Design the cover for the back of a robot's left hand. The wrist flange is z 0, with the fingers pointing down; the palm faces +x and the thumb +y.

- Hand frame: back face at x 0, M2 threads at y ±38, z −53.
- Underneath lie a circuit board, 62 × 26 mm, centred at z −37, and finger drives whose backs reach x −15.5.
- Wrist flange: 44 mm across, down to z −14.
- Knuckle axes at z −108, −111, −108 and −101, for y 32, 9.5, −11 and −31.5. The fingers curl toward the palm.
- The index finger also swings 15° to either side, about an axis at z −80.
- The thumb's root turns about an upright axis at x 10, y 30, between z −24 and −47. It reaches back to x 1.5, and the thumb's leads pass from there to the board.
- The cover is fitted last, over the hand's plug, and comes off for service.
- It takes light knocks indoors.
- 100 a year.

This is a small domed shell with no working load, made 100 times a year. Sintered PA12 gives the curved form without a mould; it is then sanded and painted.

The wall is 1.5 mm. The dome is 98 mm wide and 23 mm high at its largest, and narrows toward the wrist flange. Over the middle finger's drive it still leaves about 2 mm.

The lower edge is an arc of 170 mm radius that follows the row of knuckles and reaches z −103 at its lowest, so it ends above the middle finger's axis. Beside the index finger, everything beyond y 36 and below z −89 is cut away, because that finger swings outward there. A cut from y 40 would not be enough: swung out by 15°, the body of the finger's drive, whose back is at x −14, would meet the shell's lower corner at y 40, where the inside of the wall would be at x −13.8. They would foul by 0.2 mm. The cut from y 36 leaves about 1 mm, at its upper edge, where the drive still reaches y 40 and the inside of the wall is at x −15.1.

Two 7 mm posts stand on the hand frame. The M2 heads sit inside them on 3 mm of nylon, so two screws release the cover.

The model, in build123d:

```python
"""Left back shell."""

import math
from collections import namedtuple
from functools import cache
from build123d import *

X, Y, Z = Vector(1, 0, 0), Vector(0, 1, 0), Vector(0, 0, 1)
ORIGIN = (0, 0, 0)
FAR = 500  # past any piece
Thread = namedtuple("Thread", "pitch hole head bore key")
METRIC = {2: Thread(0.4, 2.2, 3.8, 4.3, 1.5), 2.5: Thread(0.45, 2.7, 4.5, 4.9, 2), 3: Thread(0.5, 3.4, 5.5, 6.1, 2.5),
          4: Thread(0.7, 4.5, 7, 7.6, 3), 5: Thread(0.8, 5.5, 8.5, 9.2, 4), 6: Thread(1, 6.6, 10, 11.2, 5),
          8: Thread(1.25, 9, 13, 14.5, 6), 10: Thread(1.5, 11, 16, 17.5, 8)}
CAP = "ISO4762"
SUNK = "ISO10642"
Fix = namedtuple("Fix", "size length grip plane points kind", defaults=[CAP])


def plane(way, at=0):
    """The plane square to an axis at that coordinate; its sketch shows (y, z), (x, z) or (x, y), with the first reversed if it faces -X, +Y or -Z."""
    across = Y * way.X - X * way.Y + X * way.Z
    return Plane(Vector(abs(way.X), abs(way.Y), abs(way.Z)) * at, across, way)


def fix(size, length, grip, way, at, points, kind=CAP):
    """Screws along an axis with their heads toward way, at points given as (y, z), (x, z) or (x, y)."""
    return Fix(size, length, grip, plane(way, at), [(u * (way.X - way.Y + way.Z), v) for u, v in points], kind)


HAND_FLANGE = (44, 14)
KNUCKLE_Z = {"index": -108, "middle": -111, "ring": -108, "little": -101}
PALM_ROWS = [(HAND_FLANGE[1], 27, -15, 18, 2.4), (21, 38, -18, 21, 2.7), (32, 45, -21, 23, 3), (58, 49, -23, 25, 3.1), (82, 48, -22, 22, 3.4), (104, 45, -19, 16, 4)]
KNUCKLE_ARC = (7, 170)  # the shells end in an arc along the knuckles: where it is furthest out, radius
PALM_WALL = 1.5
BACK_OF_HAND_FIX = fix(2, 6, 3, -X, 0, [(38, -53), (-38, -53)])


def outline(corners):
    """A polygon; a third number rounds that corner, or chamfers it if negative."""
    points, ends = [Vector(*c[:2]) for c in corners], []
    for k, corner in enumerate(corners):
        here, size = points[k], corner[2] if len(corner) > 2 else 0
        back, on = (points[k - 1] - here).normalized(), (points[(k + 1) % len(points)] - here).normalized()
        half = math.radians(back.get_angle(on)) / 2
        cut = size / math.tan(half) if size > 0 else -size
        ends.append((here + back * cut, here + (back + on).normalized() * size * (1 / math.sin(half) - 1) if size > 0 else None, here + on * cut))
    return closed(ends)


def closed(ends):
    edges = []
    for (start, middle, end), following in zip(ends, ends[1:] + ends[:1]):
        if (start - end).length > 1e-6:
            edges.append(Edge.make_line(start, end) if middle is None else Edge.make_three_point_arc(start, middle, end))
        if (end - following[0]).length > 1e-6:
            edges.append(Edge.make_line(end, following[0]))
    return Face(Wire(edges))


def disc(d, centre=(0, 0)):
    return Face(Wire.make_circle(d / 2, Plane((*centre, 0))))


def box(u0, u1, v0, v1, radius=0):
    return outline([(u0, v0, radius), (u1, v0, radius), (u1, v1, radius), (u0, v1, radius)])


def pad(sketch, axis, a, b, mode=Mode.ADD):
    extrude(plane(-Y if axis == Y else axis, a) * sketch, b - a, dir=axis, mode=mode)


def pocket(sketch, axis, a=-FAR, b=FAR):
    pad(sketch, axis, a, b, Mode.SUBTRACT)


def trim(sketch, axis, a=-FAR, b=FAR):
    pad(sketch, axis, a, b, Mode.INTERSECT)


def along_screws(screws, d, a, b):
    return [Solid.make_cylinder(d / 2, b - a, Plane(screws.plane.from_local_coords((*p, a)), z_dir=screws.plane.z_dir)) for p in screws.points]


def clearance(screws, sink=0):
    """Clearance holes, countersunk, or counterbored by sink."""
    thread = METRIC[screws.size]
    add(along_screws(screws, thread.hole, 0, screws.grip), mode=Mode.SUBTRACT)
    if screws.kind == SUNK:
        head = 1.12 * screws.size
        with Locations(*[screws.plane * Pos(*p, screws.grip) for p in screws.points]):
            Cone(thread.hole / 2, head, head - thread.hole / 2, align=(Align.CENTER, Align.CENTER, Align.MAX), mode=Mode.SUBTRACT)
    if sink:
        add(along_screws(screws, thread.bore, screws.grip, screws.grip + sink), mode=Mode.SUBTRACT)


def section(x, y0, y1, z0, z1, upper, lower, mid):
    """The outline across X, widest at mid. Fullness 2 is an ellipse, 6 nearly a rectangle."""
    y, edges = (y0 + y1) / 2, []
    for wide, high, fullness, way in ((y1, z1, upper, 1), (y0, z1, upper, -1), (y0, z0, lower, 1), (y1, z0, lower, -1)):
        pull = min((8 * 0.5 ** (1 / fullness) - 4) / 3, 1)
        edges.append(Edge.make_bezier(*[(x, wide, mid), (x, wide, mid + pull * (high - mid)), (x, y + pull * (wide - y), high), (x, y, high)][::way]))
    return Wire(edges)


def rounded_end(row, depth, how):
    """Rows that close an end over depth, as a "dome" or as a "barrel" about Z with rounded rims."""
    x, y0, y1, z0, z1, upper, lower, mid = row
    y, rows = (y0 + y1) / 2, []
    for f in (0.12, 0.2, 0.3, 0.4, 0.5, 0.6, 0.7, 0.8, 0.87, 0.93, 0.97, 0.99, 1):
        high = f if how == "dome" else 1 - (1 - f) ** 4 * {"barrel": 1.3, "drum": 0.2}[how]
        rows.append((x + depth * (1 - math.sqrt(1 - f * f)), y + (y0 - y) * f, y + (y1 - y) * f, mid + (z0 - mid) * high, mid + (z1 - mid) * high, upper, lower, mid))
    return rows


def even(rows, count=44):
    """Rows at even steps, on curves that pass through the given ones and never overshoot them."""
    steps = [math.hypot(b[0] - a[0], max(abs(v - u) for u, v in zip(a[1:5], b[1:5]))) for a, b in zip(rows, rows[1:])]
    rates = [[(v - u) / h for u, v in zip(a, b)] for a, b, h in zip(rows, rows[1:], steps)]
    slopes = [rates[0], *([2 * p * q / (p + q) if p * q > 0 else 0 for p, q in zip(a, b)] for a, b in zip(rates, rates[1:])), rates[-1]]
    out = []
    for i in range(count):
        s, k = i * sum(steps) / (count - 1), 0
        while k < len(steps) - 1 and s > steps[k]:
            s, k = s - steps[k], k + 1
        t, h = s / steps[k], steps[k]
        out.append([(1 + 2 * t) * (1 - t) ** 2 * a + t * (1 - t) ** 2 * h * p + t * t * (3 - 2 * t) * b + t * t * (t - 1) * h * q
                    for a, b, p, q in zip(rows[k], rows[k + 1], slopes[k], slopes[k + 1])])
    return out


def body(rows, at=Plane.XY, wall=0, start=None, end=None):
    """A loft along X through rows (x, y0, y1, z0, z1, fullness, mid), or with wall the room inside it. start, end: (depth, how) closes that end."""
    rows = [(*r[:5], *(r[5] if isinstance(r[5], tuple) else (r[5], r[5])), r[6] if len(r) > 6 else (r[3] + r[4]) / 2) for r in rows]
    near = [(rows[max(k - 1, 0)], rows[min(k + 1, len(rows) - 1)]) for k in range(len(rows))]
    rows = [(r[0], *(r[i] + wall * math.hypot(1, (b[i] - a[i]) / (b[0] - a[0])) * (1 if i % 2 else -1) for i in range(1, 5)), *r[5:]) for r, (a, b) in zip(rows, near)]
    for way, how in ((1, start), (-1, end)):
        first, *rest = rows[::way]
        first = (first[0] + way * (wall if how else -bool(wall)), *first[1:])
        rows = ((rounded_end(first, way * (how[0] - wall), how[1]) if how else [first]) + rest)[::way]
    return Solid.make_loft([at * section(*r) for r in even(rows)])


def symmetric(rows):
    return [(x, -half, half, *rest) for x, half, *rest in rows]


DOWNWARD = Plane(ORIGIN, -Z, X)


def palm_shell(screws, x0, x1, edge):
    (top, half, *neck), *rest = PALM_ROWS
    add(body(symmetric(PALM_ROWS), DOWNWARD))
    add(body(symmetric([(top, half - 2, *neck), *rest]), DOWNWARD, PALM_WALL) - along_screws(screws, 7, 0, 40), mode=Mode.SUBTRACT)  # thicker at the shoulders
    trim(box(x0, x1, -FAR, FAR), Y)
    trim(disc(2 * KNUCKLE_ARC[1], (KNUCKLE_ARC[0], KNUCKLE_ARC[1] + edge)), X)
    pocket(box(17, FAR, -50, 0, 5), X, -2, FAR)  # the thumb's root
    clearance(screws, 40)


@cache
def make_left_back_shell():
    with BuildPart() as shell:
        palm_shell(BACK_OF_HAND_FIX, -FAR, 0, KNUCKLE_Z["middle"] + 8)
        pocket(box(36, FAR, -FAR, KNUCKLE_Z["index"] + 19, 5), X)  # room for the spread index finger
    return shell.part


result = make_left_back_shell()
```
